Two folding legs hold up the front of a 96 g drone. That makes 600,000 a year.

Take the pivot as origin: x along it, z up, +y the way the leg folds.

- Floor at z −22 when the leg is down. The arm's flat underside lies at z 3.
- Pivot: a lug 3.6 mm wide and 1.7 mm in radius, with a 1.4 mm pin fast in it. Ridges make the pin 1.5 mm.
- Catch: two springy prongs beside the centre plane, at y −4.8, z −3, each 4 mm wide. Their ridges stand 2.2 mm from that plane.
- It turns 90° by hand and clicks in at both ends.
- Landing must not fold it. A 0.3 m fall onto one leg brings 0.28 J.

A landing should push the leg further open, against something solid. The sole's lowest edge is therefore at y −9, on the side away from folding, and a heel at y −8 bears on the arm's underside. An upright push from the floor turns the heel into the arm, and the catch carries none of it. That holds until the push leans more than 22° toward the fold (9 across, 22 down). The leg folds outward, so a drone that comes down tilted onto it, or drifts outward, presses the heel into the arm. Only an inward drift pushes toward the fold, and at a friction of 0.4 it needs 22 × 0.4 = 8.8 mm. With the edge at y −4.8 each newton would fold the leg with 8.8 − 4.8 = 4 N mm. The catch gives at about 2.5 N at the foot, or 55 N mm, so it would hold up to 14 N, 15 times the drone's weight. That is enough for a gentle landing but not for a slanting 0.3 m fall: 0.28 J at 14 N needs 20 mm of give. On a floor that grips harder the catch still has to help: at a friction of 0.5 it holds up to 55 / (11 − 9) = 27 N. A slanting 0.3 m fall would need 10 mm of give at that force, so on such a floor an inward drift can still fold the leg.

The sole rises at 30° from its edge toward the fold. Were it level, a drone tilted onto the leg would stand on the sole's far end, at y 1.6, and an inward drift would fold the leg with 8.8 + 1.6 = 10.4 N mm a newton. With the rise it stands on the edge up to a tilt of 30°. Beyond that it stands on the far end, 15.9 mm below the pivot, but even in an inward drift the push then leans at least 8° away from the fold. That is worth 15.9 × tan 8° = 2.2 mm, more than the 1.6 mm needed.

Two neighbours have to suit. The front arm's designer is asked to put the prongs inboard of the pivot instead of outboard, still 4.8 mm from it. The folded leg stands 4.5 mm past the front arm's tip and swings over the rear arm, whose top lies 8 mm below the pivot, while the leg reaches 9 mm down. The rear arm's designer is asked to lower that top by 1.5 mm over the first 37 mm from its hinge, which leaves 0.5 mm between them. Folded, the closed face lies 3 mm from the pivot and lands on the front arm's underside.

The leg is an ABS channel, 6.1 mm wide with 1.15 mm walls, open on the heel side. Its cheeks straddle the lug with 0.1 mm on each side. A 1.6 mm hole turns freely on the ridged pin. It is the only feature that needs a slide in the mould.

V grooves inside the cheeks, 0.35 mm deep, receive the prongs when the leg is down and run out at the open side, so the core can withdraw. When it is folded, the prongs catch behind the cheeks' top edges.

The part in FreeCAD (millimetres):

```python
"""Leg. A channel that turns about x; its closed side faces +y, the way it folds."""

import math
import FreeCAD as App
import Part
from FreeCAD import Vector

DRAFT = 1
RIB_DRAFT = 0.6
FRONT_Z = 25
LEG_PIVOT, LEG_R, LEG_W, LEG_WALL, LEG_HEEL, LEG_FOOT = (-5.5, -3), 3, 6.1, 1.15, 8, (-9, 2.7)
LEG_SOLE = 30  # degrees by which the sole rises toward the fold, so that a tilted drone still stands on its edge
LEG_PIN_OVER = 1.5
LEG_LUG_R = 1.7
CATCH_AT, CATCH_W, CATCH_H = (-4.8, -3), 4, 0.35  # two prongs of the arm click into grooves inside the leg's cheeks, and behind their edges when it is folded
LEG_CHEEK = LEG_W / 2 - LEG_WALL
FAR = 150


def sin(degrees):
    return math.sin(math.radians(degrees))


def cos(degrees):
    return math.cos(math.radians(degrees))


def tan(degrees):
    return math.tan(math.radians(degrees))


def level(z, way):
    return Vector(0, 0, z), Vector(0, 0, way)


def across(y, way):
    return Vector(0, y, 0), Vector(0, way, 0)


def facets(planes):
    """The block behind all the planes (point, normal), and behind their mirror images left and right."""
    block = Part.makeBox(2 * FAR, 2 * FAR, 2 * FAR, Vector(-FAR, -FAR, -FAR))
    for point, normal in planes:
        for s in (1, -1) if abs(normal.x) > 1e-6 else (1,):
            front = Part.makeBox(4 * FAR, 4 * FAR, 4 * FAR, Vector(-2 * FAR, -2 * FAR, 0))
            turn = App.Rotation(Vector(0, 0, 1), Vector(s * normal.x, normal.y, normal.z))
            front.Placement = App.Placement(Vector(s * point.x, point.y, point.z), turn)
            block = block.cut(front)
    return block


def leg_pocket():
    floor = -FRONT_Z - LEG_PIVOT[1]
    sides = (Vector(LEG_CHEEK, 0, 0), Vector(1, tan(RIB_DRAFT), 0))
    channel = facets([
        sides,
        (Vector(0, LEG_FOOT[0], floor + LEG_WALL / cos(LEG_SOLE)), Vector(0, tan(LEG_SOLE), -1)),
        (Vector(0, LEG_R - LEG_WALL, 0), Vector(0, 1, (LEG_FOOT[1] - LEG_R) / -floor)),
        level(LEG_R + 2, 1),
        across(-LEG_HEEL - 4, -1),
    ])
    lug = facets([
        sides,
        (Vector(0, 0, -LEG_LUG_R - 0.4), Vector(0, tan(DRAFT), -1)),
        level(LEG_R + 2, 1),
        across(LEG_R + 1, 1),
        across(0, -1),
    ])
    return channel.fuse(lug).removeSplitter()


def leg_hole(length):
    return Part.makeCylinder((LEG_PIN_OVER + 0.1) / 2, length, Vector(-LEG_W / 2 - 0.5, 0, 0), Vector(1, 0, 0))


def leg_grooves():
    """A V inside each cheek, which runs out at the open side."""
    (y, z), root = CATCH_AT, LEG_CHEEK + CATCH_H + 0.05
    sections = []
    for end in (-LEG_HEEL - 1, y + CATCH_W / 2 + 0.5):
        inset = (end - y) * tan(RIB_DRAFT)  # the V has its size at y
        tip = root - inset * math.sqrt(2)
        back = root - 1 + inset
        half = tip - back
        sections.append(Part.makePolygon([
            Vector(tip, end, z),
            Vector(back, end, z - half),
            Vector(back, end, z + half),
            Vector(tip, end, z),
        ]))
    vee = Part.makeLoft(sections, True, True)
    return [vee, vee.mirror(Vector(0, 0, 0), Vector(1, 0, 0))]


floor = -FRONT_Z - LEG_PIVOT[1]
toe = floor + (LEG_FOOT[1] - 1.1 - LEG_FOOT[0]) * tan(LEG_SOLE)  # height of the sole's far end

points = [
    (0, LEG_R - 0.1),
    (-LEG_HEEL, LEG_R),
    (LEG_FOOT[0], floor),
    (LEG_FOOT[1] - 1.1, toe),
    (LEG_FOOT[1] + 0.1, toe + 1.2),
    (LEG_R - 0.02, -LEG_R),
    (LEG_R - 0.1, 0),
]
corners = [Vector(-LEG_W, y, z) for y, z in points]
middle = Vector(-LEG_W, (LEG_R - 0.1) * cos(45), (LEG_R - 0.1) * sin(45))
arc = Part.Arc(corners[-1], middle, corners[0]).toShape()
profile = Part.Face(Part.Wire(Part.makePolygon(corners).Edges + [arc]))
leg = profile.extrude(Vector(2 * LEG_W, 0, 0))

bevel = (Vector(LEG_W / 2 - 0.7, LEG_R, 0), Vector(1, 1, (LEG_FOOT[1] - LEG_R) / -floor))
leg = leg.common(facets([(Vector(LEG_W / 2, 0, 0), Vector(1, tan(RIB_DRAFT), 0)), bevel]))
for tool in [leg_pocket(), *leg_grooves(), leg_hole(2 * LEG_W)]:
    leg = leg.cut(tool)

result = leg.removeSplitter()
Part.show(result)
```
